Between the hull of a flail machine and each of its arms we need a hollow link that carries the arm and lets a drive shaft pass.

Start at the outer face of the journal's collar. From there, the arm's 10 mm flange plate lies between 274.2 and 284.2 mm, and the arm's middle is at 331 mm. The journal's spigot and the flange's hole will be made to suit your section. Four M10 bolt heads, 16 mm across flats, sit on an 83 mm square against the flange's inner face, round your part, and need room beside the weld. In one of the two, a 30 mm shaft turns inside at 1500 rpm.

When the arm hits a stump it pushes back with 4.4 kN at its middle. Lifting can add 670 N m of twist. Forty a year, outdoors.

Bending and twist round an open middle call for round tube. I saw it from S355, 88.9 × 3.2 mm, and weld it at both ends.

The bolt heads limit the diameter. Their corners come within 49.5 mm of the axis. A radius of 44.5 mm leaves 5 mm for the weld, while the next common size, 101.6 mm, would hit them.

The stump gives 4.4 kN × 331 mm = 1.46 kN m at the journal. With a section modulus of 17.8 cm³ that is 82 MPa. The 670 N m of twist adds 19 MPa of shear. Both are far below the yield of 355 MPa. The 82.5 mm bore clears the shaft easily.

The length is 280.2 mm. The tube enters the flange by 6 mm and stops 4 mm short of its outer face, so that a weld there stays below the surface that the arm seats on.

The part in FreeCAD (millimetres):

```python
"""Pivot tube."""

import FreeCAD as App
import Part
from FreeCAD import Vector

TUBE_D, TUBE_T, TUBE_END = 88.9, 3.2, 808
JOURNAL_COLLAR = 15
BUSH_FLANGE = 5
SHIM_T, END_PLAY = 2.5, 0.3  # shims of 0.5 to 5 take up the weldments' scatter
SLEEVE_X = 435
SLEEVE_L = 70
COLLAR_X = SLEEVE_X + SLEEVE_L + BUSH_FLANGE + END_PLAY + SHIM_T
TUBE_X = COLLAR_X + JOURNAL_COLLAR
d = TUBE_D
wall = TUBE_T
length = TUBE_END - TUBE_X

tube = Part.makeCylinder(d / 2, length).cut(Part.makeCylinder(d / 2 - wall, length))

result = tube
Part.show(result)
```
